Condensation drips inside a boat's hull, and an open-topped box there holds the main circuit board. This part roofs it and carries two cable sockets. The box measures 90 × 120 mm outside at its top, with 2 mm walls; from its middle, holes for 2.9 mm screws lie 34 mm fore and aft and 65 mm to each side. The sockets' screw ears sit 7 mm above their bases, both pairs 29 mm forward of the middle: one at 11 and 45 mm to starboard, the other at 17.3 and 38.7 mm to port. Plugs are pulled off by hand. 4,000 are made each year.

The roof must shed drips and stand a tug on the plugs. I mould it in ABS, 1.8 mm thick.

It overhangs the box's walls by 1.5 mm everywhere but at the screw ears, so water falls clear of the joint. Underneath, a lip 1.5 mm deep drops inside the walls with 0.4 mm of play and places the cover before any screw is in. Small ears reach out to the four cover screws. They end flush with the box's own ears, so water can reach the joint there, though outside the wall.

Four bosses, 6.2 mm across and 7 mm high, meet the sockets' ears, so the sockets' bases rest on the roof while their screws bite into the bosses. The screw holes are blind: they stop 1 mm above the underside, so no drip can follow a screw to the board. Bosses rise from the top and the lip hangs below, so a plain two-part mould forms it all.

The part in build123d (millimetres):

```python
"""Box cover. A drip roof over the board, with a lip that drops into the box, and bosses for the in-line sockets."""

import math
from build123d import *

WALL = 2
BOSS_D, PILOT_D, CLEAR_D = 6.2, 2.3, 3.4  # for 2.9 thread-forming screws and M3
BOX = (88, 118, 32)
COVER_SCREWS, COVER_T = [(x, y) for x in (-34, 34) for y in (-65, 65)], 1.8
INLINE = {"Deck": (28, ("port bow lamp", "port stern lamp", "starboard stern lamp", "latch", "starboard bow lamp")), "Lid": (-28, ("switch", "gauge"))}
INLINE_X = -41
INLINE_PITCH = 4.2
INLINE_L = 24
INLINE_BOSS_H = 7


def tan(degrees):
    return math.tan(math.radians(degrees))


def pegs(spots, d, z0, z1, draft=0.0):
    """Upright bosses or core pins: d across at z0, opening out toward z1 by the draft."""
    up, far = (0, 0, 1 if z1 > z0 else -1), d / 2 + abs(z1 - z0) * tan(draft)
    planes = [Plane((x, y, z0), z_dir=up) for x, y in spots]
    return [Solid.make_cone(d / 2, far, abs(z1 - z0), p) if draft else Solid.make_cylinder(d / 2, abs(z1 - z0), p) for p in planes]


def pilots(spots, z0, z1):
    """Drafted holes for thread-forming screws that enter at z0."""
    return pegs(spots, PILOT_D + 0.08, z0, z1, -0.55)


def tub(x0, x1, half_width, radius, z0, z1, draft, floor_radius=0.0):
    """A drafted block with round corners, of the given plan at z0 and opening out toward z1."""
    with BuildPart() as part:
        with BuildSketch(Plane.XY.offset(z0)):
            with Locations(((x0 + x1) / 2, 0)):
                RectangleRounded(x1 - x0, 2 * half_width, radius)
        block = extrude(amount=z1 - z0, mode=Mode.PRIVATE)
        sides = [f for f in block.faces() if abs(f.normal_at().Z) < 0.5]
        add(block.solid().draft(sides, Plane((0, 0, z0), z_dir=(0, 0, z0 - z1)), draft))
        if floor_radius:
            fillet(part.edges().group_by(Axis.Z)[0 if z1 > z0 else -1], floor_radius)
    return part.part


def inline_ear(name):
    """How far each screw of an in-line socket lies from its middle."""
    return len(INLINE[name][1]) * INLINE_PITCH / 2 + 6.5


INLINE_SCREWS = [(INLINE_X + INLINE_L / 2, y + way * inline_ear(name)) for name, (y, _) in INLINE.items() for way in (-1, 1)]

x, y = (size / 2 + BOX[2] * tan(1.5) for size in BOX[:2])
with BuildPart() as cover:
    with BuildSketch():
        RectangleRounded(2 * x + 3, 2 * y + 3, 6)
        with Locations(*[(u, v - math.copysign(3, v)) for u, v in COVER_SCREWS]):
            RectangleRounded(9, 15, 4)
        with Locations(*COVER_SCREWS):
            Circle(CLEAR_D / 2, mode=Mode.SUBTRACT)
    extrude(amount=COVER_T)
    lip = WALL + 0.4
    add(tub(lip - x, x - lip, y - lip, 2.5, 0, -1.5, -5) - tub(lip + 1.3 - x, x - lip - 1.3, y - lip - 1.3, 1.2, 0, -1.5, 5))
    add(pegs(INLINE_SCREWS, BOSS_D, COVER_T + INLINE_BOSS_H, COVER_T, 1))
    add(pilots(INLINE_SCREWS, COVER_T + INLINE_BOSS_H, 1), mode=Mode.SUBTRACT)

result = cover.part
```
